Floor of a benchtop laboratory instrument; welded channels beneath it pass 750 N to four feet. 300 a year.

Datum: instrument centre, x right, y rear, z from the bench. Top face z 74, lower edge z 14. Housing faces are flush at x ±400, y 298.5; front at y −300.

Through the top:
- M4 screws: x ±391.5, y 120/180/240; x −300/−100/100/330, y 180; x −279.75/−18.75/242.25, y −200/10; x 190/296, y 68/86
- M3 screws: x −330/−200, y 114
- M4 press nuts: x −295/−85, y 284
- M4 button heads sunk: x −265/−115, y 218.5/268.5
- weep hole (90, 205)
- M4 earth studs (−335, 205), (−356, 205)
- 14 mm grommet (−336, 236)
- 18 mm drain collar (353, −255)

Through the sides:
- front: 14 mm lamp, x −358, z 43
- right: 16 mm button, y −200, z 44
- rear: 14 mm grommet, x 357, z 26

The base must give many neighbours one flat reference and hide what lies beneath. One sheet of 2 mm DC01 steel, laser-cut and folded, does both. The top measures 800 × 598.5, with four skirts turned down to z 14. They stiffen its edges and carry lamp, button and hose outlet.

The front and rear skirts run the full width and cover the ends of the side skirts, so from the front only the open bend reliefs show, 4 mm wide and 4.5 mm high at the top corners.

The outer screw holes at x ±391.5 start only 6.25 mm from the outside face, just past the bend. They are drilled after folding, because a hole cut earlier could be pulled out of shape. M4 screws get 4.5 mm holes. The sunk button heads, 7.6 across, get 10 mm, and the drain collar gets 22 mm.

The channels are welded in before powder coating, so the coat also covers the welded assembly. The two cross channels are spot-welded. The two side channels open towards the side skirts and leave a gap of only 2 mm, so no electrode gets under their upper flanges; short MIG stitches join their webs to the top instead. Threads and earth points are masked.

The part in FreeCAD (millimetres):

```python
"""Base."""

import FreeCAD as App
import Part
from FreeCAD import Vector

UP = Vector(0, 0, 1)
RIGHT = Vector(1, 0, 0)
FRONT = Vector(0, -1, 0)
REAR = Vector(0, 1, 0)
SIDES = (-1, 1)


def grid(us, vs):
    return [(u, v) for u in us for v in vs]


def pair(middle, apart):
    return (middle - apart / 2, middle + apart / 2)


def row(first, pitch, count):
    return [first + k * pitch for k in range(count)]


CLEAR = {1.6: 1.8, 2: 2.4, 3: 3.4, 4: 4.5, 5: 5.5, 6: 6.6}
CLINCH = {3: (4.2, 6.3, 1.5), 4: (5.4, 7.9, 2)}  # self-clinching nuts: hole, body, height
THICK = 2
PLATE = 8
HALF, FRONT_Y, BACK_Y = 400, -300, 298.5
FOOT_HEIGHT, BASE_TOP = 14, 74
BASE_RAIL_X = 366
BASE_RIB_HALF = 348
LAMP, LAMP_HOLE = (-358, 43), 14
LAMP_WAY, STOP_BUTTON, STOP_HOLE = (-336, 236), (-200, 44), 16.2  # the button is in the right skirt
DRAIN = (353, -255)
DRAIN_EXIT = ((BASE_RIB_HALF + BASE_RAIL_X) / 2, 26)
EARTH_STUD = (-335, 205)
BOND_STUD = (-356, 205)
GROMMET_HOLE = 14
RACK_PITCH, RACKS = 130.5, 5
MARK_XS = row(-345, RACK_PITCH, RACKS + 1)
RACK_XS = [x + RACK_PITCH / 2 for x in MARK_XS[:-1]]
DECK_SPACERS = grid(RACK_XS[::2], (-200, 10))
FRAME_HALF = 407.5
RAIL_THICK = 12
RAIL_INSIDE = FRAME_HALF - RAIL_THICK
UPRIGHT_X, UPRIGHT_FEET = RAIL_INSIDE - PLATE / 2, (120, 180, 240)
LEFT_WALL_FEET = grid((-330, -200), [114])
WALL_Y = 167
WALL_SCREWS = grid((-300, -100, 100, 330), [WALL_Y + 13])
SUPPLY = (-190, 243.5)
SUPPLY_HOLES = grid((-75, 75), (-25, 25))
SUPPLY_SCREWS, SUPPLY_FEET = [(SUPPLY[0] + x, SUPPLY[1] + y) for x, y in SUPPLY_HOLES], grid(pair(SUPPLY[0], 210), [284])
BRACKET_SCREWS = grid((190, 296), (68, 86))
TROUGH_WAY = (90, 342)
WEEP_HOLE = (TROUGH_WAY[0], 205)


def at_x(x, spots):
    return [Vector(x, u, v) for u, v in spots]


def at_y(y, spots):
    return [Vector(u, y, v) for u, v in spots]


def at_z(z, spots):
    return [Vector(u, v, z) for u, v in spots]


def block(xs, ys, zs):
    corner = Vector(min(xs), min(ys), min(zs))
    return Part.makeBox(abs(xs[1] - xs[0]), abs(ys[1] - ys[0]), abs(zs[1] - zs[0]), corner)


def rounded(xs, ys, zs, along, radius):
    """A block with its two top edges that run along a direction rounded."""
    solid = block(xs, ys, zs)
    edges = [
        e for e in solid.Edges
        if abs(e.CenterOfMass.z - zs[1]) < 1e-6
        and abs((e.Vertexes[1].Point - e.Vertexes[0].Point).dot(along)) > 1e-6
    ]
    return solid.makeFillet(radius, edges)


def hole(points, way, d, depth):
    """Holes in the face that looks along way."""
    return [Part.makeCylinder(d / 2, depth, p, way * -1) for p in points]


def pan(half, ys, zs, t):
    """A top with four flanges down; front and rear flanges cover the corners."""
    (y0, y1), (z0, z1) = ys, zs
    # the inside radius of a bend is one thickness
    length = (y0 + 2 * t, y1 - 2 * t)
    across = rounded((-half, half), length, zs, REAR, 2 * t).cut(
        rounded((t - half, half - t), length, (z0, z1 - t), REAR, t))
    width = (2 * t - half, half - 2 * t)
    along = rounded(width, ys, zs, RIGHT, 2 * t).cut(
        rounded(width, (y0 + t, y1 - t), (z0, z1 - t), RIGHT, t))
    skins = []
    for skin in ((y0, y0 + t), (y1 - t, y1)):
        skins.append(block((-half, half), skin, (z0, z1 - 2 * t - 0.5)))
    for side in SIDES:
        skins.append(block((side * half, side * (half - t)), (y0 + t + 0.3, y1 - t - 0.3), (z0, z1 - 2 * t - 0.5)))
    return across.multiFuse([along] + skins).removeSplitter()


base = pan(HALF, (FRONT_Y, BACK_Y), (FOOT_HEIGHT, BASE_TOP), THICK)

holes = hole(at_y(FRONT_Y, [LAMP]), FRONT, LAMP_HOLE, THICK)
holes += hole(at_z(BASE_TOP, grid(pair(0, 2 * UPRIGHT_X), UPRIGHT_FEET) + WALL_SCREWS + DECK_SPACERS + BRACKET_SCREWS), UP, CLEAR[4], THICK)
holes += hole(at_x(HALF, [STOP_BUTTON]), RIGHT, STOP_HOLE, THICK)
holes += hole(at_y(BACK_Y, [DRAIN_EXIT]), REAR, GROMMET_HOLE, THICK)
for spots, d in ((LEFT_WALL_FEET, CLEAR[3]), (SUPPLY_FEET, CLINCH[4][0]), (SUPPLY_SCREWS + [WEEP_HOLE], 10), ([EARTH_STUD, BOND_STUD], 4), ([LAMP_WAY], GROMMET_HOLE), ([DRAIN], 22)):
    holes += hole(at_z(BASE_TOP, spots), UP, d, THICK)

result = base.cut(holes)
Part.show(result)
```
